This part carries the works of a small servo between its bottom cover and top case. Datum: middle of the servo's underside, x lengthwise, z up, mm.

- Cover joins at z 5.6 (40.3 x 20.2), top case at z 14.9 (40.1 x 20). Four 2 mm screws pass at (±18, ±7.9).
- Motor: x −8.95, 17 diameter, front face z 12.7, boss 5 x 1.2. Its 3.24 pinion ends at z 16.6 and meets a 15.6 wheel at x −0.1, z 15.2 to 16.4.
- Fixed pins: 2.0 at x −0.1 from z 13.3, 75 N; 1.588 at x −9.55 from z 17.8, 17 N. A gear with a 6.6 bore turns round the latter's support up to z 20.2. The top case holds both pins' upper ends; the loads are this part's share.
- Bearing: bore 6, width 2.5, x 11.4, underside z 16.7, 117 N. Sensor: 9.6 square, below z 13.7, boss 4.2 x 2; its 3.0 shaft passes through.
- Circuit board: 17.1 wide, top z 5.8.
- −15 to 70 °C; 30,000 a year.

Pins, motor and bearing must keep their centres, so one moulding in PA6-GF30 places them all. A 1.2 mm deck joins 1.4 mm walls, drafted for a mould parted at the lower seam.

The small pin stands almost directly above the motor pinion. A 6.1 mm hood holds it and clears the turning gear by 0.25 mm a side. A pocket from below houses the pinion and opens through the hood's cut-away side, so the mesh gets its window without a slide in the mould.

The bearing's spigot is 6.02 mm across for a press fit and hollow, at least 3.5 mm, for the sensor shaft. The ring's full seat is 1.95 mm long: 117 / (6 × 1.95) = 10 MPa. The pin bores are 0.02 mm under size. The larger pin has 1.4 mm of full seat: 75 / (2 × 1.4) = 27 MPa.

Four ribs cradle the motor with 0.1 mm play. Two flank the sensor, and four more stop 0.1 mm above the board. Stepped lips locate both neighbours.

The model, in build123d:

```python
"""Middle case."""

import math
from collections import namedtuple
from build123d import *

case_l, case_w, corner_r = 40.1, 20.0, 0.8  # at the upper seam
lower_seam, upper_seam = 5.6, 14.9
draft_angle = 0.6
shut_draft = 3.0
top_wall = 1.0
wall = 1.4
deck_t = 1.2
inner_r = 0.3
lip_h, lip_w, lap_w, lip_play = 0.8, 0.8, 0.8, 0.05  # stepped lips in both seams
screw_x, screw_y, screw_boss_r = 18.0, 7.9, 2.1
screw_clear_d = 2.2
Gear = namedtuple("Gear", "module teeth shift topping")
long_tips = -0.05
motor_pinion, wheel_1 = Gear(0.3, 8, 0.55, 0.15), Gear(0.3, 51, -0.55, long_tips)
pinion_1, wheel_2 = Gear(0.3, 11, 0.5, 0.05), Gear(0.3, 52, -0.5, long_tips)
pinion_3, output_wheel = Gear(0.5, 17, 0.6, 0), Gear(0.5, 29, -0.6, 0.1)


def centres(a, b):
    return a.module * (a.teeth + b.teeth) / 2


def tip_d(gear):
    return gear.module * (gear.teeth + 2 + 2 * gear.shift - 2 * gear.topping)


output_x = 11.4
centre_x = output_x - centres(pinion_3, output_wheel)  # the pin of gears 1 and 3
end_x = centre_x - centres(pinion_1, wheel_2)  # the pin of gear 2
motor_x = centre_x - centres(motor_pinion, wheel_1)
centre_pin_d = 2.0
centre_pin_z = 13.3
end_pin_d = 25.4 / 16
end_pin_z = 17.8
seat_press = 0.02  # of the two pins and the bearing
boss_wall = 1.1
lead_in = 0.3
board_play = 0.1
gear_1_z = 15.2
wheel_1_bore = 3.4
pinion_2_z = 19.9
bearing_bore = 6.0
bearing_w = 2.5
lower_bearing_z = 16.7
spigot_foot_d = 6.9
deck_z = upper_seam - deck_t
motor_d = 17.0
motor_z = 12.7
motor_nose_d = 5.0
motor_nose_h = 1.2
cradle_x, cradle_play, inner_rib, motor_seat_d = 5.3, 0.1, 0.9, 7.2
hood_d, pocket_d, pocket_top, hood_gap = 6.1, 4.1, 16.85, 0.15
pot_size = 9.6
pot_play = 0.1
pot_rib_h = 2.0
pot_bush_d = 4.2
pot_bush_h = 2.0
pot_shaft_d = 3.0
pot_pilot_play = 0.04
board_z = 5.0
board_t = 0.8
ledge_xs = (6.0, 14.0)
ledge_y = 7.7
UP, DOWN = (Align.CENTER, Align.CENTER, Align.MIN), (Align.CENTER, Align.CENTER, Align.MAX)
slope = math.tan(math.radians(draft_angle))
seam_l, seam_w = (size + 2 * slope * (upper_seam - lower_seam) for size in (case_l, case_w))
screw_places = [(sx * screw_x, sy * screw_y) for sx in (-1, 1) for sy in (-1, 1)]


def above(z):
    return Plane.XY.offset(z)


def below(z):
    return Plane((0, 0, z), x_dir=(1, 0, 0), z_dir=(0, 0, -1))


def extrude_drafted(builder, amount, taper=draft_angle, mode=Mode.ADD):
    """Extrudes the builder's last sketch and drafts the sides about its plane."""
    plane = builder.pending_face_planes[0]
    prisms = extrude(amount=amount, mode=Mode.PRIVATE).solids()
    add([p.draft([f for f in p.faces() if abs(f.normal_at().dot(plane.z_dir)) < 0.01], plane, taper) for p in prisms], mode=mode)


def corner_patches(radius):
    """Four patches, each rounded about a case screw and running out past its corner."""
    reach = 4 * radius
    with BuildSketch() as patches:
        with GridLocations(2 * (screw_x - radius) + reach, 2 * (screw_y - radius) + reach, 2, 2):
            RectangleRounded(reach, reach, radius)
    return patches.sketch


def room_plan(length, width, boss_r=screw_boss_r):
    """The inside of a case part, between its walls and screw bosses."""
    with BuildSketch() as plan:
        Rectangle(length, width)
        add(corner_patches(boss_r), mode=Mode.SUBTRACT)
        fillet([v for v in plan.vertices() if abs(v.X) > length / 2 - 0.01 or abs(v.Y) > width / 2 - 0.01], 0.5)
    return plan.sketch


def lip_plan(length, width, thickness, gap=0.0):
    """Four straight lips inside length x width, which stop short of the screw bosses."""
    with BuildSketch() as plan:
        with GridLocations(0, width - thickness, 1, 2):
            Rectangle(2 * (screw_x - screw_boss_r - 0.6 - gap), thickness)
        with GridLocations(length - thickness, 0, 2, 1):
            Rectangle(thickness, 2 * (screw_y - screw_boss_r - 0.6 - gap))
    return plan.sketch


def seat_hole(d, depth):
    """A moulded seat with its lead-in."""
    Cylinder(d / 2, depth, align=DOWN, mode=Mode.SUBTRACT)
    Cone(d / 2, d / 2 + lead_in / 2, lead_in, align=DOWN, mode=Mode.SUBTRACT)


def cradle_plan():
    """Four ribs from the side walls to the motor's can."""
    with BuildSketch() as ribs:
        with Locations((motor_x - cradle_x, 0), (motor_x + cradle_x, 0)):
            Rectangle(inner_rib + 0.1, case_w - wall)
        with Locations((motor_x, 0)):
            Circle(motor_d / 2 + cradle_play, mode=Mode.SUBTRACT)
    return ribs.sketch


def ledge_plan():
    """Four ribs that hold the board by its long edges."""
    reach = (case_w - wall) / 2 - ledge_y
    with BuildSketch() as ribs:
        with Locations([(x, side * (ledge_y + reach / 2)) for x in ledge_xs for side in (-1, 1)]):
            Rectangle(inner_rib + 0.1, reach)
    return ribs.sketch


with BuildPart() as middle:
    with BuildSketch(above(lower_seam)):
        RectangleRounded(seam_l, seam_w, corner_r + 0.1)
    extrude_drafted(middle, upper_seam - lower_seam)
    # The room under the deck, rebated for the cover's lip
    with BuildSketch(above(lower_seam)):
        add(room_plan(seam_l - 2 * wall, seam_w - 2 * wall))
    extrude_drafted(middle, deck_z - lower_seam, mode=Mode.SUBTRACT)
    fillet(middle.edges().filter_by_position(Axis.Z, deck_z - 0.01, deck_z + 0.01), inner_r)
    with BuildSketch(above(lower_seam)):
        add(lip_plan(seam_l - 2 * lap_w, seam_w - 2 * lap_w, wall))
    extrude_drafted(middle, lip_h, mode=Mode.SUBTRACT)
    # Motor seat and cradle, boss of the centre pin, ribs beside the potentiometer, board ledges
    with BuildSketch(below(deck_z)):
        with Locations((motor_x, 0)):
            Circle(motor_seat_d / 2)
        with Locations((centre_x, 0)):
            Circle(centre_pin_d / 2 + boss_wall)
    extrude_drafted(middle, deck_z - motor_z, shut_draft)
    with BuildSketch(below(deck_z)):
        add(cradle_plan())
    extrude_drafted(middle, deck_z - lower_seam - lip_h - 0.2)
    with BuildSketch(below(deck_z)):
        with Locations((output_x, 0)):
            with GridLocations(pot_size + 2 * pot_play + inner_rib, 0, 2, 1):
                Rectangle(inner_rib, case_w - wall)
    extrude_drafted(middle, pot_rib_h)
    with BuildSketch(below(deck_z)):
        add(ledge_plan())
    extrude_drafted(middle, deck_z - board_z - board_t - board_play)
    with BuildSketch(above(lower_seam)):
        add(lip_plan(seam_l - 2 * lap_w, seam_w - 2 * lap_w, wall - lap_w + lip_play))
    extrude_drafted(middle, lip_h, mode=Mode.SUBTRACT)

    # On the deck: lip for the top case, hood over the motor pinion, thrust boss, bearing spigot
    with BuildSketch(above(upper_seam)):
        add(lip_plan(case_l - 2 * (top_wall + lip_play), case_w - 2 * (top_wall + lip_play), lip_w + 0.1, lip_play))
    extrude_drafted(middle, lip_h, shut_draft)
    with BuildSketch(above(upper_seam)):
        with Locations((end_x, 0)):
            Circle(hood_d / 2)
        with Locations((centre_x, 0)):
            Circle(tip_d(wheel_1) / 2 + hood_gap, mode=Mode.SUBTRACT)
    extrude_drafted(middle, pinion_2_z - upper_seam)
    with Locations((centre_x, 0, upper_seam)):
        Cone(centre_pin_d / 2 + boss_wall, wheel_1_bore / 2, gear_1_z - upper_seam, align=UP)
    spigot_top, r = lower_bearing_z + bearing_w - 0.1, (bearing_bore + seat_press) / 2
    with BuildSketch(Plane.XZ.shift_origin((output_x, 0, 0))):
        Polygon((0, upper_seam), (spigot_foot_d / 2 + 0.1, upper_seam), (spigot_foot_d / 2, lower_bearing_z), (r, lower_bearing_z),
                (r, spigot_top - lead_in), (r - 0.15, spigot_top), (0, spigot_top), align=None)
    revolve(axis=Axis((output_x, 0, 0), (0, 0, 1)))

    # Bores for the potentiometer, the motor's nose and pinion, the pins and the screws
    with Locations(below(deck_z)):
        with Locations((output_x, 0)):
            seat_hole(pot_bush_d + pot_pilot_play, pot_bush_h + 0.2)
    with Locations((output_x, 0, deck_z)):
        Cone(pot_shaft_d / 2 + 0.35, pot_shaft_d / 2 + 0.25, spigot_top - deck_z, align=UP, mode=Mode.SUBTRACT)
    with Locations(below(motor_z)):
        with Locations((motor_x, 0)):
            seat_hole(motor_nose_d + 0.02, motor_nose_h + 0.1)
    with BuildSketch(above(deck_z)):
        with Locations((motor_x, 0)):
            Circle(pocket_d / 2)
    extrude_drafted(middle, pocket_top - deck_z, shut_draft, mode=Mode.SUBTRACT)
    for x, d, mouth, bottom in ((centre_x, centre_pin_d, gear_1_z, centre_pin_z), (end_x, end_pin_d, pinion_2_z, end_pin_z)):
        with Locations((x, 0, mouth)):
            seat_hole(d - seat_press, mouth - bottom)
    with BuildSketch(above(lower_seam)):
        with Locations(screw_places):
            Circle(screw_clear_d / 2 + slope * (upper_seam - lower_seam))
    extrude_drafted(middle, upper_seam - lower_seam, mode=Mode.SUBTRACT)

result = middle.part
```
